We need a fixed abutment for the belt tensioner on the two table axes of a soldering robot; 600 a year.

An M4 cap screw passes through the abutment and draws the idler's holder towards it. The screw lies on the axis's centreline, 7 mm above the bed's floor, and pulls with up to 240 N, twice the belt's 120 N.

The part stands between the bed's end and a window in which the holder slides. This strip is 19 mm long, and the tensioning screw's 4 mm head must fit there too. Raised pads begin 20 mm left and 15 mm right of the centreline. The cover is 23.5 mm above the floor. The floor is 3 mm thick, with clearance holes over M4 threads in the steel deck, 10 mm either side of the centreline and 5.5 mm from the window. Some flux fumes get in.

All this part does is take a pull of 240 N down into the deck, so it is a plain block of 29 x 9 x 13 mm with three holes. It is milled from 6061-T6 bar, cross drilled in a jig, tumbled and anodised.

Two upright screws straddle the tensioning screw, with 5.5 mm of metal between the holes. The pull acts 7 mm up and tips the block over its edge by the window, 4.5 mm from the screws. Each then holds 240 x 7 / 4.5 / 2 = 187 N, which is little for M4.

The width of 29 mm leaves 0.5 mm to the nearer pad. The height suits a standard 20 mm screw: 13 mm of block, 3 mm of bed and 4 mm of thread in the deck. All three holes are plain 4.5 mm clearance holes, as the threads are in the deck and in the idler's holder.

CAD program (build123d, mm):

```python
"""Tension lug. JACK_Z is counted from the deck, under the bed's 3 mm floor, and LUG_Y from the machine's front.
The solid's origin lies on the bed's floor, on the centreline, in the face that takes the tensioning screw's head."""

from build123d import *

CLEARANCE = {2: 2.4, 3: 3.4, 4: 4.5, 5: 5.5, 6: 6.6, 8: 9}
JACK_Z = 10
BED_FLOOR = 3
LUG_Y, LUG_T, LUG_W, LUG_H = 57, 9, 29, 13
TURNS = {"+Z": Rot(0, 0, 0), "-Z": Rot(180, 0, 0), "-Y": Rot(90, 0, 0), "+Y": Rot(-90, 0, 0), "+X": Rot(0, 90, 0), "-X": Rot(0, -90, 0)}


def spot(way, level, point):
    """A place on the face that looks along way; point gives the other two coordinates in the order x, y, z."""
    at = list(point)
    at.insert("XYZ".index(way[1]), level)
    return Pos(*at) * TURNS[way]


def spots(way, level, points):
    return [spot(way, level, point) for point in points]


def grid(us, vs):
    return [(u, v) for u in us for v in vs]


def pair(half, middle=0):
    return (middle - half, middle + half)


def within(frames, places):
    return [frame * place for frame in frames for place in places]


def seen_from(frame, places):
    return within([frame.inverse()], places)


LUG_SCREWS = spots("+Z", BED_FLOOR + LUG_H, grid(pair(10), [LUG_Y + LUG_T / 2]))
Y_JACK = spot("-Y", LUG_Y, (0, JACK_Z))
BELOW = (Align.CENTER, Align.CENTER, Align.MAX)
CUT = Mode.SUBTRACT


def patch(us, vs, radius=0, mode=Mode.ADD):
    """A rectangle of the sketch between two values each way."""
    size = abs(us[1] - us[0]), abs(vs[1] - vs[0])
    with Locations((sum(us) / 2, sum(vs) / 2)):
        if radius:
            RectangleRounded(*size, radius, mode=mode)
        else:
            Rectangle(*size, mode=mode)


def drill(places, d, depth, start=0):
    """Holes down from each place, beginning start below it."""
    with Locations(*within(places, [Pos(0, 0, -start)])):
        Cylinder(d / 2, depth, align=BELOW, mode=CUT)


def clear(places, thread, depth):
    drill(places, CLEARANCE[thread], depth)


at = Pos(0, LUG_Y, BED_FLOOR)
with BuildPart() as part:
    with BuildSketch():
        patch(pair(LUG_W / 2), (0, LUG_T))
    extrude(amount=LUG_H)
    clear(seen_from(at, LUG_SCREWS), 4, LUG_H)
    clear(seen_from(at, [Y_JACK]), 4, LUG_T)

result = part.part
```
